Pulling this rod closes a robot's claw; pushing it opens the fingers. It turns with the claw, while the carriage that moves it doesn't turn. Distances run forward from the rear face of the carriage's bearing, with the rod in its middle position.

1. Bearing: 12 mm bore, 12 mm wide, thrust both ways.
2. Crosshead, fixed to the front end: its rear face lies at 136.8 mm.
3. Guides: two plain bushes of 14 mm bore, at 34.5 to 44.5 and 92 to 102 mm, with an O-ring between them.
4. Stroke: 24.2 mm back, 19.4 mm forward.
5. An 8 mm lead screw lies on the same axis. With the claw shut, its tip stands 37.2 mm ahead of the bearing's rear face.
6. Force: 1,600 N, 2,000 N at peak.
7. Wet and gritty at the front; 40 needed yearly.

Bushes and an O-ring want a smooth surface that doesn't rust, so I start from ground 14 mm stainless bar and turn only the ends. The 14 mm part begins right at the bearing, and at full forward stroke it still fills the rear bush.

The bearing sits on a 12 mm journal. Pushing goes through the shoulder, pulling through a circlip. The lead screw has to go somewhere when the claw shuts, so the rod is bored 8.5 mm, to 40 mm ahead of the bearing's rear face. That leaves 2.8 mm beyond the screw's tip.

The weakest section is the circlip groove over this bore: 47 mm², or 42 MPa at 2,000 N. The groove's wall is tighter. It has 9.4 mm² and sees 212 MPa at peak, which is near the yield of soft 303, so I'd order cold-drawn bar. An M5 thread in the front end holds the crosshead.

The part in CadQuery (millimetres):

```python
"""Push rod. Z points forward, and the rear face of the carriage's bearing lies at Z = 108."""

from math import cos, radians
import cadquery as cq

PITCH = {3: 0.5, 4: 0.7, 5: 0.8, 6: 1, 8: 1.25, 10: 1.5, 12: 1.75}
FINGER_ANGLE = 13.5
BEARING_B = 12
JOURNAL = 12 + 0.01  # k5
CIRCLIP = (11.5, 1, 15.6)  # DIN 471: groove, thickness, outside

ROD_D = 14
CARRIAGE_Z = 105
NUT_SPIGOT = 3
PIVOT = (256, 58)
CRANK = (42, -108.5)  # radius, angle
CROSSHEAD_X, CROSSHEAD_HALF = PIVOT[0] + CRANK[0] * cos(radians(CRANK[1] + FINGER_ANGLE)), 7.5
ROD_SEAT = CARRIAGE_Z + NUT_SPIGOT
REAR = ROD_SEAT - 3.5
SHOULDER = ROD_SEAT + BEARING_B
FRONT = CROSSHEAD_X - CROSSHEAD_HALF
LEAD_IN = 0.3

SCREW_D, SCREW_LENGTH = 5, 25
SCREW_GRIP = 2 * CROSSHEAD_HALF  # from the seat to where the thread begins

# Rod, with the bearing's journal behind it
rod = (
    cq.Workplane("XY", origin=(0, 0, SHOULDER))
    .circle(ROD_D / 2)
    .extrude(FRONT - SHOULDER)
    .faces("|Z")
    .edges()
    .chamfer(LEAD_IN)
)
journal = cq.Workplane("XY", origin=(0, 0, REAR)).circle(JOURNAL / 2).extrude(SHOULDER - REAR)
rod = rod.union(journal)

# Bore from the rear
rod = rod.faces("<Z").workplane().hole(8.5, ROD_SEAT + 40 - REAR)
rod = rod.faces("<Z").edges().chamfer(LEAD_IN)

# Circlip groove
groove = (
    cq.Workplane("XY", origin=(0, 0, ROD_SEAT - 1.1))
    .circle(ROD_D / 2)
    .circle(CIRCLIP[0] / 2)
    .extrude(CIRCLIP[1] + 0.1)
)
rod = rod.cut(groove)

# Tapped hole, which runs four pitches past the screw's tip
tapped = (
    cq.Workplane("XY", origin=(0, 0, FRONT))
    .circle(SCREW_D / 2)
    .extrude(-(SCREW_LENGTH + 4 * PITCH[SCREW_D] - SCREW_GRIP))
)
result = rod.cut(tapped)
```
